This arm carries a caster out to the cart's right side. Datum: its hinge axis, which leans 4° forward.

- **Hinge:** a steel sleeve, 37.8 mm outside, is welded through the arm. The lugs above and below are 63 mm apart.
- **Lock:** a 14 mm pin drops through lugs and arm, 45 mm from the axis.
- **Stops:** they meet flat sides 30 mm either side of the arm's centreline, folded straight back and spread 35° forward of square.
- **Tip:** a plumb post, 60 mm square, is welded on with its centre 510 mm out. Spread, the arm falls 2.3° toward it.
- **Switch:** its face is 49 mm inboard of the axis and 4 mm forward, at mid-height, with 8 mm range. It must see the arm only when spread.

Worst load: 950 kg on the caster. Outdoors, 200 a year.

The stops ask for flat sides 60 mm apart and the lugs leave 63 mm of height, so a 60 mm square hollow section fits directly. It is sawn and drilled S355.

The weakest section is at the lock hole: 950 × 9.81 × 0.465 = 4.3 kN·m. Hot-finished tube with an 8 mm wall sees about 250 MPa there. A 4 mm wall would pass 355 MPa.

The tip is sawn 2.3° off square, 480 mm out, so the post stands plumb. The tail is mitred by 15°. Spread, its long corner comes within about 2 mm of the switch. Folded, the nearest steel is 19 mm away, well out of range.

A 38 mm hole takes the sleeve and a 15 mm hole the lock pin. A 9 mm hole in the lower wall near the tip drains the arm's low end.

The model, in build123d:

```python
"""Right outrigger arm."""

from math import asin, degrees, radians, sin, tan
from build123d import *

SEAM = 0.2  # play of a piece that is welded into a cut hole
TUBE = (60, 60, 4)
ARM_WALL, ARM_CORNER = 8, 12  # hot-finished hollow section, EN 10210
OUTRIGGER_ANGLE = 35
OUTRIGGER_REACH = 510
OUTRIGGER_LEAN = 4  # the hinges lean forward: spread, the casters stand on the floor beside the tyres; folded, they ride 55 above it
OUTRIGGER_SLOPE = degrees(asin(sin(radians(OUTRIGGER_LEAN)) * sin(radians(OUTRIGGER_ANGLE))))
OUTRIGGER_TAIL, TAIL_MITRE = 28, 15  # only the long corner of the tail comes near the switch
LOCK_R = 45
LOCK_HOLE = 15
SLEEVE_D = 38
X = Vector(1, 0, 0)
Z = Vector(0, 0, 1)


def upward(sides):
    face = Face(Wire(sides))
    return face if face.normal_at().Z > 0 else -face


def outline(*corners):
    """A sketch through corners (x, y) or (x, y, radius)."""
    points, turns = [Vector(*c[:2]) for c in corners], []
    for k, (corner, p) in enumerate(zip(corners, points)):
        a, b = (points[k - 1] - p).normalized(), (points[(k + 1) % len(points)] - p).normalized()
        r, half = corner[2] if len(corner) > 2 else 0, radians(a.get_angle(b)) / 2
        turns.append((p + a * (r / tan(half)), p + (a + b).normalized() * (r / sin(half) - r), p + b * (r / tan(half))) if r else (p,))
    sides = []
    for turn, following in zip(turns, turns[1:] + turns[:1]):
        if len(turn) == 3:
            sides.append(Edge.make_three_point_arc(*turn))
        if (turn[-1] - following[0]).length > 1e-6:
            sides.append(Edge.make_line(turn[-1], following[0]))
    return upward(sides)


def oblong(w, h, r=0, centre=(0, 0)):
    return outline(*[(centre[0] + sx * w / 2, centre[1] + sy * h / 2, r) for sx, sy in ((-1, -1), (1, -1), (1, 1), (-1, 1))])


def tube_section(w, h, wall, r=None):
    """A hollow section. Unless it is given, the corners' outside radius is twice the wall, EN 10219."""
    r = r or 2 * wall
    return Face(oblong(w, h, r).outer_wire(), [oblong(w - 2 * wall, h - 2 * wall, r - wall).outer_wire()])


def holes(d, *points):
    """Through holes along z."""
    with Locations(*[tuple(p) for p in points]):
        Hole(d / 2, 1000)


def bore(d, start, way, depth):
    add(Solid.make_cylinder(d / 2, depth, Plane(start, z_dir=way)), mode=Mode.SUBTRACT)


ARM_END = OUTRIGGER_REACH - (TUBE[0] + SEAM) / 2

with BuildPart() as p:
    extrude(Plane.YZ.offset(-TUBE[0]) * tube_section(*TUBE[:2], ARM_WALL, ARM_CORNER), OUTRIGGER_REACH + TUBE[0])
    split(bisect_by=Plane((-OUTRIGGER_TAIL, 0, 0), z_dir=X.rotate(Axis.Z, -TAIL_MITRE)))
    split(bisect_by=Plane((ARM_END, 0, 0), z_dir=-X.rotate(Axis.Y, -OUTRIGGER_SLOPE)))
    holes(SLEEVE_D, (0, 0))
    holes(LOCK_HOLE, (LOCK_R, 0))
    bore(9, (ARM_END - 25, 0, -TUBE[1] / 2), Z, ARM_WALL)  # drains its low end

result = p.part
```
